Upper body of a round floor robot. Datum: floor under the centre; y forward, z up; mm.
- Chassis: rim of radius 158 at z 29; posts at (±34, 100), (±137, 10), (±102, −98), tops at z 57, screws from below.
- Glass disc, 295 x 3, top at z 75.
- Front bumper: forms the outer rim ahead of the centreline and slides 4 back; its shelf lies outside radius 146, top at z 69.5.
- Dust bin: enters from the rear, 170.2 wide, rear edge up to z 65.4, lid top at z 64.5. Its latch hooks forward of y −135.2, between z 66 and 69.7; the latch's cap, 63.5 wide, lies in the rear edge outside radius 137.5.
- Button spigot 21.4 at (0, 103); light pipe 2 at (0, 119); button board screws at (±16.5, 110), z 61.6; contact springs at (±23, −97), z 68.
- Wheel housings: tops at z 68.5 near y 0, x ±90 to ±127.
- Side panel of the chassis, at x 148: power switch and charging socket, reached through the skirt between y −42.5 and −12.5, up to z 48.
- Fan's lead: two 1.2 wires side by side, held under the roof at x 0, y −60 to −50.
- People lean on it. Visible, white. 50,000 a year.

The shell is a visible cover with many seats at fixed heights, so I mould it in white ABS, with a 2 mm roof and skirt. The skirt leans 0.6° for release.

The glass lies in a 296.2 mm bed. The lip round it ends at z 74.6, so furniture rubs on the glass and not on the lip. The glass also hides the 8 mm hole where the central sprue is drilled out.

Six bosses hang from the roof to the chassis posts. The front rim is cut away for the bumper, whose shelf clears the roof by 0.5 mm. A slide forms the bin's mouth and the latch notch above it. A rib round the notch hangs to z 68.2 for the hook. Two long ribs guide the bin and keep its lid down, 0.3 mm above it.

A hand on the top would bend a bare roof, so low ribs stiffen it, and two short ribs a side stand 0.2 mm above the wheel housings and pass the load on.

CAD program (CadQuery, mm):

```python
"""Top shell."""

import math
import cadquery as cq

WALL = 2
DRAFT = 0.6
LEAN = math.tan(math.radians(DRAFT))
SHUT_OFF = 3  # lean of an edge along which the two halves of a mould shut on each other
PILOT = {2: 1.6, 2.2: 1.8, 2.9: 2.35}
BOSS = {2: 4.4, 2.2: 4.6, 2.9: 6}
SPRUE_HOLE_D = 8
SIDES = (1, -1)  # right, left
HEIGHT, BODY_R, DISC_R, GLASS_R, GLASS_T = 75, 158, 149.1, 147.5, 3
ROOF_TOP = HEIGHT - GLASS_T
ROOF = ROOF_TOP - WALL
GAP_REAR = -4.2
GAP_SLANT = 15
SEAM = 29
TUNNEL_X = 85.9
TUNNEL_TOP = 57
TOWERS = [(34, 100), (137, 10), (102, -98)]  # the six shell screws, mirrored
PANEL_X = 148
PANEL_NOTCH = (-42.5, -12.5, 48)
BUTTON_Y = 103
BEZEL_SPIGOT_D = 21.4
LAMP_Y = 119
KEY_BOARD_Z = 60
KEY_SCREW = (16.5, 110)
NOTCH_R, NOTCH_SIDE, NOTCH_CORNER = 137, ((33.5, -162), (28.5, -130)), 9
CATCH_Z = 68.2  # lower edge of the rib that the latch hooks behind


def polar(r, angle, about=(0, 0)):
    return (about[0] + r * math.cos(math.radians(angle)), about[1] + r * math.sin(math.radians(angle)))


def paired(*points):
    return [(side * x, y) for side in SIDES for x, y in points]


WHEEL_R = 32.5
ARM_X = 91
ARM_DEPTH = 12.5
HOUSING_R = WHEEL_R + 3.5
BOARD_T = 1.6
FAN_LEAD_GRIP = (-60, -50)
BIN_FRONT = -47.6
BIN_OPENING_TOP = 65.8
LID_Z = (62.8, 64.5)
LID_CATCH_X = 47
BIN_PAD_AT = (23, -121)
LEAF_Y = -97
LEAF_Z = 68


def level(z):
    return cq.Workplane("XY", origin=(0, 0, z))


def block(x0, x1, y0, y1, z0, z1, draft=DRAFT):
    """A rectangle drawn from z0 to z1, narrowing by the draft; it has its true size at z0."""
    return level(z0).center((x0 + x1) / 2, (y0 + y1) / 2).rect(x1 - x0, y1 - y0).extrude(z1 - z0, taper=draft)


def disc(d, z0, z1, draft=DRAFT, points=((0, 0),)):
    """Discs drawn from z0 to z1, narrowing by the draft; they have their true size at z0."""
    return level(z0).pushPoints(list(points)).circle(d / 2).extrude(z1 - z0, taper=draft)


def ahead_of(y):
    """All that lies ahead of the two slanted ends which leave the disc at y."""
    x, back = polar(25, -GAP_SLANT, (DISC_R, y))
    return [(-x, back), (-DISC_R, y), (DISC_R, y), (x, back), (x, 200), (-x, 200)]


def upright():
    """The plane of the outlines in (r, z); the seam of what is revolved there lies to the rear."""
    return cq.Workplane(cq.Plane((0, 0, 0), (0, -1, 0), (-1, 0, 0)))


def notch(z0, z1, true_at, play=0):
    """The latch's place in the rear edge, drawn in by play; it narrows from z0 to z1."""
    (x0, y0), (x1, y1) = NOTCH_SIDE
    slant = math.hypot(x1 - x0, y1 - y0) / (y1 - y0)
    outlines = []
    for z in (z0, z1):
        inset = LEAN * (abs(z - z0) - abs(true_at - z0))
        rear, front = x0 - play - inset * slant, x1 - play - inset * slant
        outlines.append(
            cq.Sketch()
            .polygon([(-rear, y0), (rear, y0), (front, y1), (-front, y1), (-rear, y0)])
            .circle(NOTCH_R + play + inset, mode="s")
            .vertices(">Y")
            .fillet(NOTCH_CORNER - play - inset)
            .reset()
            .moved(cq.Location((0, 0, z)))
        )
    return cq.Workplane("XY").placeSketch(*outlines).loft(ruled=True)


def shell_form():
    """The top shell's outside: skirt, crest, valley, and the lip round the glass."""
    shoulder = BODY_R - LEAN * (70 - SEAM)
    return (
        upright()
        .moveTo(0, SEAM)
        .lineTo(BODY_R, SEAM)
        .lineTo(shoulder, 70)
        .threePointArc((156.5, 73.1), (153.9, 74.4))
        .threePointArc((152, 73.9), (150.5, 72.6))
        .lineTo(DISC_R, 72.6)
        .lineTo(DISC_R, 74.6)
        .lineTo(GLASS_R + 0.6, 74.6)
        .lineTo(GLASS_R + 0.6, ROOF_TOP)
        .lineTo(0, ROOF_TOP)
        .close()
        .revolve(360, (0, 0, 0), (0, 1, 0))
    )


def roof_edge():
    """The cone on which the roof's front edge and the inner edges of the rim's end walls lie."""
    foot = SEAM - 2
    spread = math.tan(math.radians(SHUT_OFF)) * (ROOF_TOP - foot)
    return disc(2 * DISC_R + 0.5 + 2 * spread, foot, HEIGHT + 1, SHUT_OFF)


def bumper_half():
    low, high = SEAM - 1, HEIGHT
    y_low, y_high = (GAP_REAR - LEAN * (z - SEAM) / math.cos(math.radians(GAP_SLANT)) for z in (low, high))
    return (
        level(low)
        .polyline(ahead_of(y_low))
        .close()
        .workplane(offset=high - low)
        .polyline(ahead_of(y_high))
        .close()
        .loft(ruled=True)
        .cut(roof_edge())
    )


def bay_mouth(back=-170):
    x = TUNNEL_X - 0.4 + LEAN * (BIN_OPENING_TOP - SEAM + 1)
    return block(-x, x, back, -125, SEAM - 1, BIN_OPENING_TOP).cut(disc(2 * DISC_R + 10, BIN_OPENING_TOP, SEAM - 1))


def panel_notch():
    return block(PANEL_X, BODY_R + 5, *PANEL_NOTCH[:2], SEAM - 1, PANEL_NOTCH[2], SHUT_OFF)


inside, rib_foot = BODY_R - WALL, TUNNEL_TOP + 0.3
cavity = (
    upright()
    .polyline([(0, SEAM), (inside, SEAM), (inside - LEAN * (ROOF - SEAM), ROOF), (154.6, 72.1), (153, 72.1), (152, ROOF), (0, ROOF)])
    .close()
    .revolve(360, (0, 0, 0), (0, 1, 0))
)
shell = shell_form().cut(cavity)

# end walls of the rear rim
end_wall = (
    level(72.3)
    .polyline([(148.3, -1.6), (156.9, -4), (156.9, -8.6), (148.3, -6.2)])
    .close()
    .extrude(SEAM - 72.3, taper=DRAFT)
    .cut(roof_edge())
)

# sides and end of the bay
bay_side = (
    block(TUNNEL_X, TUNNEL_X + 1.5, -170, BIN_FRONT + 1.6, 72.3, rib_foot)
    .union(block(LID_CATCH_X + 10, TUNNEL_X + 1.5, BIN_FRONT, BIN_FRONT + 1.6, 72.3, rib_foot))
    .intersect(disc(313.6, 72.3, rib_foot))
)

# these guide the bin in from the bay's mouth, and keep its lid down
guide = (
    cq.Workplane("YZ")
    .polyline([(-135, ROOF), (-135, BIN_OPENING_TOP + 1), (-123, LID_Z[1] + 0.3), (BIN_FRONT + 1, LID_Z[1] + 0.3), (BIN_FRONT + 1, ROOF)])
    .close()
    .extrude(90)
    .intersect(block(69.4, 70.6, -140, 0, ROOF, LID_Z[1]))
)

# heels for the contact leaves
heel = block(BIN_PAD_AT[0] - 0.6, BIN_PAD_AT[0] + 0.6, LEAF_Y - 6, LEAF_Y - 2, ROOF, LEAF_Z)

half = end_wall.union(bay_side).union(guide).union(heel)
shell = shell.union(half).union(half.mirror("YZ"))

ribs = (
    level(ROOF)
    # these pass a load on the top to the wheel housings
    .pushPoints(paired((ARM_X + ARM_DEPTH / 2, 0), (ARM_X + ARM_DEPTH / 2, 6)))
    .rect(ARM_DEPTH, 1.2)
    .extrude(WHEEL_R + HOUSING_R + 0.2 - ROOF)
    # these pinch the fan's lead
    .pushPoints(paired((1.75, sum(FAN_LEAD_GRIP) / 2)))
    .rect(1.2, FAN_LEAD_GRIP[1] - FAN_LEAD_GRIP[0])
    .extrude(-3)
    # these stiffen the roof
    .pushPoints(paired((45, (BIN_FRONT + 1 + 128) / 2)))
    .rect(1.2, 128 - (BIN_FRONT + 1))
    .extrude(-1.8)
    .pushPoints([(0, -20), (0, 40)])
    .rect(160, 1.2)
    .extrude(-1.8)
)
shell = shell.union(ribs)

catch = notch(72.3, CATCH_Z, ROOF, -1.8).intersect(disc(313 + 2 * LEAN * (72.3 - ROOF), 72.3, CATCH_Z))
shell = shell.union(catch)

# Bosses for tapping screws: they widen from the mouth to the foot, and the pilot hole runs to end.
for points, screw, mouth, end in (
    (paired(*TOWERS), 2.9, TUNNEL_TOP, ROOF - 0.2),
    (paired(KEY_SCREW), 2.2, KEY_BOARD_Z + BOARD_T, ROOF - 0.2),
    (paired((BIN_PAD_AT[0], LEAF_Y)), 2, LEAF_Z, ROOF_TOP),
):
    shell = shell.union(disc(BOSS[screw] + 2 * LEAN * (ROOF - mouth), ROOF, mouth, points=points))
    shell = shell.cut(disc(PILOT[screw], mouth, end, points=points))

shell = shell.cut(bumper_half()).cut(bay_mouth()).cut(panel_notch())
shell = shell.cut(notch(BIN_OPENING_TOP - 1, HEIGHT, ROOF_TOP))
shell = shell.cut(level(ROOF_TOP).circle(GLASS_R + 0.6).extrude(GLASS_T))  # bed of the glass
shell = shell.cut(
    level(ROOF)
    .circle(SPRUE_HOLE_D / 2)
    .moveTo(0, BUTTON_Y)
    .circle((BEZEL_SPIGOT_D + 0.15) / 2)
    .moveTo(0, LAMP_Y)
    .circle(2.1 / 2)
    .extrude(WALL)
)

result = shell
```
